- Locks a servo motor's rotor to its housing for transport and mounting. Afterwards it plugs a second port.
- Depths run from the housing's spot face, which lies 53.5 mm from the rotor's axis.
- First port: M8 x 1.25 thread, 22.5 mm deep, open to the rotor. The rotor has a 6 mm hole, its mouth at 23.2 mm, 7 mm deep.
- Second port: M8 thread 9 mm deep, then free space and a 6.8 mm hole. Its line passes 22.5 mm beside the axis of the rotor, which is 60.6 mm across.
- A bonded sealing washer, 8.7 x 16 x 1 mm, lies under the head and has to be kept central.
- Worst load: 12.3 N m on the locked rotor.
- Splashed with water in service; turned by hand with a key; 2,500 needed yearly.

A threaded pin with a plain end does both jobs. It is turned from C45, its hexagon socket broached, and nickel plated against splashes.

It is 30 mm long under the head. With the washer its tip lies 29 mm down: 5.8 mm inside the rotor's hole in the first port, and about 1.3 mm clear of the rotor in the second. Six turns, 7.5 mm, free the rotor.

The dog is 5.94 mm across, so it fits the hole with 0.06 mm of play and also passes the 6.8 mm hole. At 12.3 N m it carries 12.3 / 0.027 = 456 N, 5.5 mm from its root. That is about 120 MPa in bending, modest for C45.

An 8.5 mm collar, 0.8 mm high, centres the washer, and a thread relief below lets the head come right down. The head is 13 mm across with a 6 mm socket.

CAD program (build123d, mm):

```python
"""Alignment pin.

Z = 0 is the underside of the head, 1 mm outside the housing's spot face with the washer in place; Z points out of the port.
"""

from math import radians, tan
from build123d import *

DRAFT = 0.5  # default angle of lean(), in degrees
LEAD = 0.5
DOG_D = 6
PIN_HEAD_D = 13
PIN_HEAD_H = 8
PIN_SOCKET = 6
PIN_SOCKET_DEPTH = 4.5
PIN_L, DOG_L, PIN_NECK_D, PIN_NECK_L = 30, 9, 6.4, 2
PIN_COLLAR_D, PIN_COLLAR_L = 8.5, 0.8  # centres the sealing washer
DRILL_POINT = 140


def lean(length, angle=DRAFT):
    return length * tan(radians(angle))


DOG_R = (DOG_D - 0.06) / 2
PIN_SHANK = [(DOG_R - LEAD, -PIN_L), (DOG_R, LEAD - PIN_L), (DOG_R, DOG_L - PIN_L - 1), (4, DOG_L - PIN_L), (4, -PIN_COLLAR_L - 1),
             (PIN_COLLAR_D / 2, 0.2 - PIN_COLLAR_L), (PIN_COLLAR_D / 2, 0), (PIN_HEAD_D / 2, 0)]
PIN_HEAD = [(PIN_HEAD_D / 2 - LEAD, PIN_HEAD_H), (PIN_HEAD_D / 2, PIN_HEAD_H - LEAD)]


def section(*corners):
    """A half section to revolve about Z; a third number rounds that corner."""
    with BuildSketch(Plane.XZ) as half:
        Polygon(*[corner[:2] for corner in corners], align=None)
        for corner in corners:
            if len(corner) > 2:
                fillet(half.vertices().sort_by_distance(corner[:2])[0], corner[2])
    return half.sketch


def drilled(d, depth):
    """A blind hole below z = 0, with the drill's point."""
    with BuildPart() as hole:
        revolve(section((0, 0), (d / 2, 0), (d / 2, -depth), (0, -depth - lean(d / 2, 90 - DRILL_POINT / 2))), Axis.Z)
    return hole.part


with BuildPart() as pin:
    revolve(section((0, -PIN_L), *PIN_SHANK, *PIN_HEAD[::-1], (0, PIN_HEAD_H)), Axis.Z)
    # Thread relief under the collar
    with BuildSketch(Plane.XY.offset(-PIN_COLLAR_L)):
        Circle(PIN_COLLAR_D / 2)
        Circle(PIN_NECK_D / 2, mode=Mode.SUBTRACT)
    extrude(amount=-PIN_NECK_L, mode=Mode.SUBTRACT)
    with Locations((0, 0, PIN_HEAD_H)):
        add(drilled(PIN_SOCKET, PIN_SOCKET_DEPTH + 0.5), mode=Mode.SUBTRACT)
    with BuildSketch(Plane.XY.offset(PIN_HEAD_H)):
        RegularPolygon(PIN_SOCKET / 2 + 0.03, 6, major_radius=False)
    extrude(amount=-PIN_SOCKET_DEPTH, mode=Mode.SUBTRACT)

result = pin.part
```
